Two decks of a small quadcopter, each 2.5 mm thick, must be held 24 mm apart at four points, at (±11, −62.5) and (±13.75, −22) from the middle of the craft. An M3 x 6 screw comes through each deck into each end of the spacer. A spare arm is slid past two of the spacers along the lower deck, with its edge 3.5 mm from their axes. The worst load is the battery's 8 N, taken sideways at the top of one spacer. It has to be light, stand wet grass and be held with a spanner while its screws are tightened. The yearly need is 1,200.

A spanner needs flats and two screws need threads, so hexagon bar, turned and tapped at both ends, gives nearly the whole piece in one chucking. Aluminium 7075-T6 keeps it light, and anodising protects it.

The arm that slides past settles the bar size. A 6 mm hexagon has its corners at 3.46 mm and clears the 3.5 mm however it is turned; 7 mm bar leaves no working gap.

The threads are 5 mm deep, and the screws use 3.5 mm of that. Full hexagon is kept for 4.8 mm at each end, around the threads. Between them one long arc draws in to a 4.5 mm waist, which takes out metal where there is no thread.

At the end ring, the most stressed place, the battery makes 8 N × 24 mm / 16 mm³ = 12 MPa, far below what the alloy bears. The ends are chamfered at 30 degrees.

The model, in build123d:

```python
"""Standoff."""

from math import cos, radians, tan
from build123d import *

LEAD_IN = 0.3
STANDOFF_L = 24.0
M3, M3_PITCH = 3.0, 0.5
STANDOFF_AF, STANDOFF_HEX_L, STANDOFF_WAIST = 6.0, 4.8, 4.5
STANDOFF_BLEND_L = STANDOFF_L / 2 - STANDOFF_HEX_L  # one arc from hexagon to hexagon
STANDOFF_CHAMFER = 30.0
STANDOFF_LAND = 0.1  # the end face stops this far inside the flats
THREAD_DEPTH, TAP_DRILL_DEPTH = 5.0, 6.5


def across_corners(af):
    return af / cos(radians(30))


def turned_d(af):
    """Waist and chamfers run out at this diameter, just outside the bar's corners."""
    return round(across_corners(af) + 0.1, 1)


def blend_radius(af, waist, length):
    """The arc that leaves the waist tangentially and runs out after this length."""
    rise = (turned_d(af) - waist) / 2
    return (length**2 + rise**2) / (2 * rise)


af = STANDOFF_AF
hex_l = STANDOFF_HEX_L
waist = STANDOFF_WAIST
blend_l = STANDOFF_BLEND_L

outer, face, middle = turned_d(af) / 2, af / 2 - STANDOFF_LAND, STANDOFF_L / 2
with BuildPart() as post:
    with BuildSketch(Plane.XZ):
        with BuildLine():
            Polyline((0, middle), (0, 0), (face, 0), (outer, (outer - face) * tan(radians(STANDOFF_CHAMFER))), (outer, hex_l))
            RadiusArc((outer, hex_l), (waist / 2, hex_l + blend_l), blend_radius(af, waist, blend_l))
            if hex_l + blend_l < middle:
                Line((waist / 2, hex_l + blend_l), (waist / 2, middle))
            Line((waist / 2, middle), (0, middle))
        make_face()
        core = (M3 - M3_PITCH) / 2
        Polygon((0, 0), (M3 / 2 + LEAD_IN, 0), (M3 / 2, LEAD_IN), (M3 / 2, THREAD_DEPTH), (core, THREAD_DEPTH), (core, TAP_DRILL_DEPTH),
                (0, TAP_DRILL_DEPTH + core / tan(radians(59))), align=None, mode=Mode.SUBTRACT)
        mirror(about=Plane.XZ.offset(-middle))
    revolve(axis=Axis.Z)
    with BuildSketch():
        RegularPolygon(af / 2, 6, major_radius=False)
    extrude(amount=STANDOFF_L, mode=Mode.INTERSECT)

result = post.part
```
